- Job: upright lengthwise wall in a shuttle's tub, carrying one end of both lift shafts.
- Datum: the tub's middle (y = 0) and the floor's upper face (z = 0).
- Shafts at y = ±198.4, z = 66. They arrive complete with cranks, sprockets and bearing housings, from above.
- Each housing has a 75.95 spigot, a flange on one face, and four M8 screws 108 apart along and 48 up, reaching 10 mm past the flange.
- Load at a seat: up to 6.1 kN down and 13 kN across.
- Cross beams 40 high have their inner faces at y = ±305. An 8 mm cross wall at y = -40 passes through, 56 high.
- M12 x 1 switches at (-70, 76) and (-100, 109); duct screws M4 at y = ±120 and ±280, z = 158.
- The deck comes down to z = 191.
- The wheels' axles, 40 thick, turn at y = ±345, z = 88.
- 400 a year.

A complete shaft can't be threaded through a closed hole, so both seats are slots open to the top, 76 wide, with a round bottom about the shaft's centre. The spigot then bears on the round for the load and on the slot's sides for the chain's pull; the screws only hold it in.

I use 10 mm S235. It gives the M8 screws ten millimetres of thread, and 13 kN against a seat's side, which is round only from the shaft's centre down, is 34 MPa on 38 x 10, well under the steel's 235. The blank is laser-cut with stock in the seats, drilled and tapped, and the seats are then milled. It is welded in with a mandrel through each pair of seats, which holds them in line.

The foot fits between the cross beams, and a step laps 15 mm over each, so the load goes down into them. The ends stop 5 short of the axles. A notch of 8.4 clears the cross wall. The top, at 169, stays 22 under the deck.

The model, in build123d:

```python
"""Rib. The lift shafts drop into its two open seats; it stands over the bulkhead and on both cross members.

x runs along the tub from its middle; y is up, from 6 below the floor's upper face."""

import math
from build123d import *

PLATE = 10
TUB_T = 4
BELLY_STRIP_SIZE = (796, 80, 2)
FLOOR_Z = BELLY_STRIP_SIZE[2] + TUB_T  # the floor's upper face
RIB_Y = 320
RIB_Z = 175
MEMBER_W = 80
MEMBER_H = 40
WALL_T = 8
BULKHEAD_Y = -36
BULKHEAD_FOOT_Z = 62
AXLE_Y = 345
FLANGE_SCREWS = (108, 48)
SEAT_D = 76
CHAIN_10B2 = (15.875, 10.16, 9.65, 36.2, 14.7, 9, (-8.3, 8.3))
LINK_TEETH = 16
LINK_LINKS = 66


def pitch_radius(chain, teeth):
    return chain[0] / 2 / math.sin(math.pi / teeth)


def centre_distance(chain, teeth, other, links):
    """The distance at which a chain of so many links is taut on two sprockets."""
    distance, step = links * chain[0] / 2, pitch_radius(chain, teeth) - pitch_radius(chain, other)
    for _ in range(12):
        lean = math.asin(step / distance)
        distance = (links - (teeth + other) / 2 - (teeth - other) * lean / math.pi) * chain[0] / 2 / math.cos(lean)
    return distance


STROKE, LIFT_Z = 45, 72  # the deck's travel; the height of the lift shafts' centres
LIFT_Y = centre_distance(CHAIN_10B2, LINK_TEETH, LINK_TEETH, LINK_LINKS) / 2
WEB_BELLY_Z = 76
PROX_AT = ((-70, WEB_BELLY_Z + 6), (-100, WEB_BELLY_Z + STROKE - 6))
DUCT_Z = 164
DUCT_SCREW_YS = (-280, -120, 120, 280)
SIDES = (1, -1)


def outline(*corners):
    """A face through corners (x, y) or (x, y, radius)."""
    with BuildSketch() as flat:
        with BuildLine():
            Polyline(*[corner[:2] for corner in corners], close=True)
        make_face()
        for x, y, radius in (corner for corner in corners if len(corner) == 3):
            fillet(flat.vertices().sort_by_distance((x, y, 0))[0], radius)
    face = flat.sketch.face()
    return face if face.normal_at().Z > 0 else -face


def mirrored(*corners):
    """The corners of a right half, followed by those of the left."""
    return [*corners, *[(-corner[0], *corner[1:]) for corner in reversed(corners)]]


def grid(across, up):
    return [(x * across / 2, y * up / 2) for x in SIDES for y in SIDES]


def rib_screws():
    return [(side * LIFT_Y + u, LIFT_Z + v) for side in SIDES for u, v in grid(*FLANGE_SCREWS)]


foot, step = AXLE_Y - MEMBER_W / 2, FLOOR_Z + MEMBER_H
with BuildPart() as rib:
    with BuildSketch():
        add(outline(*mirrored((foot, FLOOR_Z), (foot, step), (RIB_Y, step), (RIB_Y, RIB_Z - 50), (RIB_Y - 25, RIB_Z, 5))))
        with Locations(*[(side * LIFT_Y, LIFT_Z + RIB_Z / 2) for side in SIDES]):
            SlotCenterToCenter(RIB_Z, SEAT_D, rotation=90, mode=Mode.SUBTRACT)
        with Locations((BULKHEAD_Y - WALL_T / 2, 0)):
            Rectangle(WALL_T + 0.4, 2 * BULKHEAD_FOOT_Z, mode=Mode.SUBTRACT)
    extrude(amount=PLATE)
    for places, size in ((rib_screws(), 8), (PROX_AT, 12), ([(y, DUCT_Z) for y in DUCT_SCREW_YS], 4)):
        with Locations(*places):
            Hole(size / 2)

result = rib.part
```
